- Carries the handle and the holding pawl of a ratcheting pipe cutter across its two body shells.
- Datum: the middle plane; distances run along the pin, the same on both sides.
- Shells: 6 mm reamed bores in cast aluminium, from 12.3 to 15.5 mm. Paint may add a few tenths overall.
- Handle ears: 6 mm bores, from 8.9 to 12 mm; they turn 42° on the pin at every full opening, with 2.2 kN in all.
- A loose sleeve, 17 mm long with a 6 mm bore, sits in the middle. The holding pawl's two cheeks press on it 7.3 mm from the middle, with 2.3 kN in all.
- The two loads do not act together.
- Fitted from the front after the shells are closed, with access to both ends; greased, no bushes.
- 40,000 a year, outdoors.

Bending sets the pin. The holding pawl's cheeks press 6.6 mm inside the middle of the shell bores: 1,150 × 6.6 / 20 = 380 MPa on a 5.88 mm shank, leaving out any help from the sleeve. Hardened 23MnB4 carries that. The shank is 0.12 mm under the bores, so the handle turns freely.

The pin drops in from the front until its head, 7 mm across and 1 mm high, rests on the shell. Behind, a groove 5 mm across and 0.75 mm wide takes a standard E-clip, which needs no thread and no riveting on a painted body. From head to groove it measures 31.5 mm over shells 31 mm thick; the extra 0.5 mm leaves room for paint.

A head this small forms in one blow from wire, and the groove is rolled, so nothing is turned. The pin is blackened and oiled. The black layer alone hardly stops rust, so outdoors the ends must be kept oiled.

The model, in FreeCAD:

```python
"""Pivot pin. Z runs along it toward the front; z = 0 is under the head, 15.5 mm in front of the middle plane."""

import FreeCAD as App
import Part
from FreeCAD import Vector

PLAY = 0.12  # the shank is this much under its bores
SHELL_HALF = 15.5
PIN_HOLE = 6
END_FLOAT = 0.5
HEAD_D, HEAD_H = 7, 1
GROOVE_D = 5
GROOVE_W = 0.75
PIN_END = 1.2
PIVOT_GRIP = 2 * SHELL_HALF + END_FLOAT

grip = PIVOT_GRIP

r, end = (PIN_HOLE - PLAY) / 2, -grip - GROOVE_W - PIN_END


def circles(shape, radius, z):
    """The circular edges of this radius at height z."""
    return [e for e in shape.Edges
            if isinstance(e.Curve, Part.Circle)
            and abs(e.Curve.Radius - radius) < 0.001
            and abs(e.Curve.Center.z - z) < 0.001]


head = Part.makeCylinder(HEAD_D / 2, HEAD_H)
shank = Part.makeCylinder(r, grip, Vector(0, 0, -grip))
groove = Part.makeCylinder(GROOVE_D / 2, GROOVE_W, Vector(0, 0, -grip - GROOVE_W))
tip = Part.makeCylinder(r, PIN_END, Vector(0, 0, end))

pin = head.multiFuse([shank, groove, tip]).removeSplitter()
pin = pin.makeFillet(0.5, circles(pin, HEAD_D / 2, HEAD_H))
pin = pin.makeFillet(0.2, circles(pin, r, 0))
pin = pin.makeFillet(0.8, circles(pin, r, end))

result = pin
Part.show(result)
```
